We need the pinion of the last gear stage in a window actuator, with a reduction of 3 to 1. Heights count from the lower face of the wheel that drives it.

That wheel is 4 mm thick, sits on the pinion at height 0 to 4 mm, and has a hexagonal hole 7.68 mm across flats. The pinion drives a 39-tooth gear of module 1, 20 degrees, profile shift -0.4. That gear is 26 mm away, at heights 4.6 to 10.2 mm. Everything turns on a fixed 4 mm axle, in bought bushes 5.5 mm in outside diameter and 4 mm long. The casting's thrust faces are at -0.25 and 10.65 mm.

Tooth force reaches 400 N at about 20 rpm, in both directions, with grease for life. The yearly need is 20,000.

Three to one against 39 teeth means 13 teeth. Without profile shift so few would be undercut; +0.4 avoids that and matches the gear's -0.4, so the centre distance stays 26 mm.

The teeth are 6.4 mm wide and, with the pinion in the middle of its end play, overlap the gear's 5.6 mm at both ends. With a form factor of about 0.3, the root sees 400 / (5.6 x 1 x 0.3) = 240 MPa. I choose 16MnCr5, turned, hobbed and case-hardened, for tooth strength and wear.

A hexagon 7.6 mm across flats and 4 mm long takes the wheel and carries the torque by shape. Its corners measure 8.8 mm, well under the 11.3 mm root circle, so the hob runs out freely over it. They are turned off at the tip to find the wheel's hole.

The bore is ground to 5.5 mm right through and chamfered at both mouths. One bush goes in from each end. At 10.4 mm overall, the pinion has 0.5 mm of end play.

CAD program (CadQuery, mm):

```python
"""Third pinion, drawn upside down: z = 0 is its toothed end, at height 10.4 mm in the brief, and z = 10.4 is the hexagon's tip, at height 0."""

import math
import cadquery as cq

PINION_TEETH = 13
SHIFT = 0.4
BACKLASH = 0.08
COARSE = 1.0
SEAT_HEX = 7.6
WHEEL_T = 4
BORE_LEAD, HEX_LEAD = 0.3, 30  # chamfers: millimetres, degrees
BUSH_D = 5.5
THIRD_PINION = (COARSE, 6.4, 6.4 + WHEEL_T, WHEEL_T)


def lean(height, draft):
    return abs(height) * math.tan(math.radians(draft))


def tip_d(module, teeth, shift):
    return module * (teeth + 2 + 2 * shift)


def gear_face(module, teeth, shift=0.0, backlash=BACKLASH):
    """Involute teeth of 20 degrees, one of them on +x."""
    pressure, pitch_r, tip = math.radians(20), module * teeth / 2, tip_d(module, teeth, shift) / 2
    base, root = pitch_r * math.cos(pressure), tip - 2.25 * module
    involute = lambda r: math.tan(a := math.acos(min(base / r, 1))) - a
    half = (module * (math.pi / 2 + 2 * shift * math.tan(pressure)) - backlash) / (2 * pitch_r) + involute(pitch_r)
    flank = [(r, half - involute(r)) for r in (root + (tip - root) * k / 5 for k in range(6))]
    point = lambda r, a: (r * math.cos(a), r * math.sin(a))
    step = 2 * math.pi / teeth
    outline = cq.Workplane("XY").moveTo(*point(root, -flank[0][1]))
    for middle in (k * step for k in range(teeth)):
        rise, fall = ([point(r, middle + side * a) for r, a in flank] for side in (-1, 1))
        outline = (
            outline.spline(rise[1:], includeCurrent=True)
            .threePointArc(point(tip, middle), fall[-1])
            .spline(fall[-2::-1], includeCurrent=True)
            .threePointArc(point(root, middle + step / 2), point(root, middle + step - flank[0][1]))
        )
    return outline.close()


def hex_seat(across, z0, z1):
    """A hexagon whose corners are turned off at z1, so that it finds its wheel."""
    ring = (
        cq.Workplane("XZ")
        .polyline([(across / 2 - 0.1, z1), (across / 2 + 1, z1), (across / 2 + 1, z1 - lean(1.1, HEX_LEAD))])
        .close()
        .revolve(360, (0, 0, 0), (0, 1, 0))
    )
    return (
        cq.Workplane("XY", origin=(0, 0, z0))
        .polygon(6, across / math.cos(math.pi / 6))
        .extrude(z1 - z0)
        .cut(ring)
    )


def pinion(module, face, length, seat):
    return (
        gear_face(module, PINION_TEETH, SHIFT)
        .extrude(face)
        .union(hex_seat(SEAT_HEX, length - seat, length))
        .faces(">Z")
        .workplane()
        .hole(BUSH_D)
        .faces("<Z or >Z")
        .edges(cq.selectors.RadiusNthSelector(0))
        .chamfer(BORE_LEAD)
    )


result = pinion(*THIRD_PINION)
```
